Turning a microscope's coarse knob lifts a carriage with the objectives. This part turns the pinion's rotation into that lift.

- Datum: the pinion's axis, level, with the carriage in its zero position.
- Pinion: 16 teeth, module 0.5, 20°, 10 mm wide, steel.
- The carriage plate's face is upright, 20 mm from the axis. It has two countersunk M3 holes on the centre line, 0.5 mm above the axis and 7.5 mm below.
- Travel: 4 mm up and 6 mm down.
- The part moves in a slot 11 mm wide, which is closed 22 mm below the axis and open at the top. Between slot and carriage it passes two guide blocks, 10 mm apart.
- The carriage weighs up to 2 kg. At an end stop, a user may still pull with 25 N on the knob's rim, at 33 mm radius.
- Indoor air, 5 to 40 °C.
- 2,000 a year.

The worst load comes at the end stop: 25 N x 33 mm / 4 mm = 206 N on the teeth, ten times the carriage's weight. With one tooth taking it all at the tip, 1.1 mm above a root 1.2 mm thick and 8 mm wide, the stress is 206 x 1.125 / (8 x 1.2² / 6) = 121 MPa. Quenched and tempered 42CrMo4 carries that easily and wears well against a steel pinion. It is milled to size, toothed and blackened.

The block is 23 mm long. The pinion meets it between 4 mm below and 6 mm above the datum, and the toothing runs about 5 mm past both points, so the mesh is always complete.

Its 8 mm width leaves 1 mm to each guide block and lies within the pinion's 10 mm. The body fills the 16.5 mm from tooth tips to carriage. That gives depth for two blind M3 threads from behind, which end short of the teeth.

The model, in build123d:

```python
"""Focus rack."""

from math import pi, radians, tan
from build123d import *

RACK_MODULE, PINION_TEETH = 0.5, 16
BACKLASH = 0.04
PINION_R = RACK_MODULE * PINION_TEETH / 2
BLOCK_T = 20
GUIDE_H = 10
CARRIAGE_T = 8
X = Vector(1, 0, 0)
CUT = Mode.SUBTRACT
PITCH = {2: 0.4, 2.5: 0.45, 3: 0.5, 4: 0.7, 5: 0.8, 6: 1}
CLEARANCE = {2: 2.4, 2.5: 2.9, 3: 3.4, 4: 4.5, 5: 5.5, 6: 6.6}


def slope(angle):
    return tan(radians(angle))


def aim(at, along, across=None):
    return Plane(origin=at, x_dir=across, z_dir=along).location


def rect(x0, x1, y0, y1, *corner):
    return [(x0, y0, *corner), (x1, y0, *corner), (x1, y1, *corner), (x0, y1, *corner)]


def both(half):
    """An outline that is symmetric about its x axis."""
    return half + [(x, -y, *corner) for x, y, *corner in half[::-1] if y]


def outline(points):
    """A face through (x, y); a third number rounds that corner, or chamfers it if negative."""
    anticlockwise = sum(a[0] * b[1] - a[1] * b[0] for a, b in zip(points, points[1:] + points[:1])) > 0
    with BuildSketch() as sketch:
        Polygon(*[p[:2] for p in (points if anticlockwise else points[::-1])], align=None)
        for x, y, size in (p for p in points if len(p) > 2):
            corner = sketch.vertices().sort_by_distance((x, y))[0]
            fillet(corner, size) if size > 0 else chamfer(corner, -size)
    return sketch.face()


def pad(points, start, end, draft=0, plane=Plane.XY, mode=Mode.ADD):
    extrude(plane.offset(start) * outline(points), amount=end - start, taper=draft, mode=mode)


def holes(points, along, d, depth, **more):
    return [dict(at=tuple(p), along=tuple(along), d=d, depth=depth, **more) for p in points]


def clear(points, along, m, depth, sunk=False):
    return holes(points, along, CLEARANCE[m], depth, **({"countersink": round(2.24 * m, 2)} if sunk else {}))


def tapped(points, along, m, depth, pitch=None):
    pitch = pitch or PITCH[m]
    core = round(m - pitch, 2 if m < 4 else 1) if m < 14 else int(2 * (m - pitch) + 0.6) / 2
    return holes(points, along, core, depth + 3 * pitch, tap=m, tap_depth=depth, pitch=pitch)


def drill(table):
    cutters = []
    for hole in table:
        r, depth, sink, size = hole["d"] / 2, hole["depth"], hole.get("countersink", 0) / 2, hole.get("tap", hole.get("ream", 0)) / 2
        end = hole.get("tap_depth", depth - 0.5)
        mouth = [(sink, 0), (r, sink - r)] if sink else [(size, 0), (size, end), (r, end)] if size else [(r, 0)]
        section = [(0, -1), (mouth[0][0], -1), *mouth, (r, depth), (0, depth + 0.6 * r)]
        cutters.append(aim(hole["at"], hole["along"]) * Solid.revolve(Plane.XZ * outline(section), 360, Axis.Z))
    if cutters:
        add(cutters, mode=CUT)


def rack_gaps(pitch_x, first, last):
    """Tooth gaps of a rack along z, whose teeth point to -x."""
    half = lambda x: RACK_MODULE * pi / 4 + BACKLASH / 2 - x * slope(20)
    gap = outline(both([(x, half(x)) for x in (-1.2 * RACK_MODULE, 1.25 * RACK_MODULE)]))
    extrude([Plane.XZ * (Pos(pitch_x, k * pi * RACK_MODULE) * gap) for k in range(first, last + 1)], amount=10, both=True, mode=CUT)


GUIDE_X = BLOCK_T / 2 + GUIDE_H
RACK_SCREWS = clear([(GUIDE_X + CARRIAGE_T, 0, z) for z in (-7.5, 0.5)], -X, 3, 9, sunk=True)
FOCUS_RACK_HOLES = tapped([(GUIDE_X, *h["at"][1:]) for h in RACK_SCREWS], -X, 3, 9.5)
FOCUS_RACK, FOCUS_GAPS = (PINION_R - RACK_MODULE, GUIDE_X, -11.2, 11.8), (-6, 7)

with BuildPart() as rack:
    pad(rect(*FOCUS_RACK), -4, 4, plane=Plane.XZ)
    rack_gaps(PINION_R, *FOCUS_GAPS)
    drill(FOCUS_RACK_HOLES)

result = rack.part
```
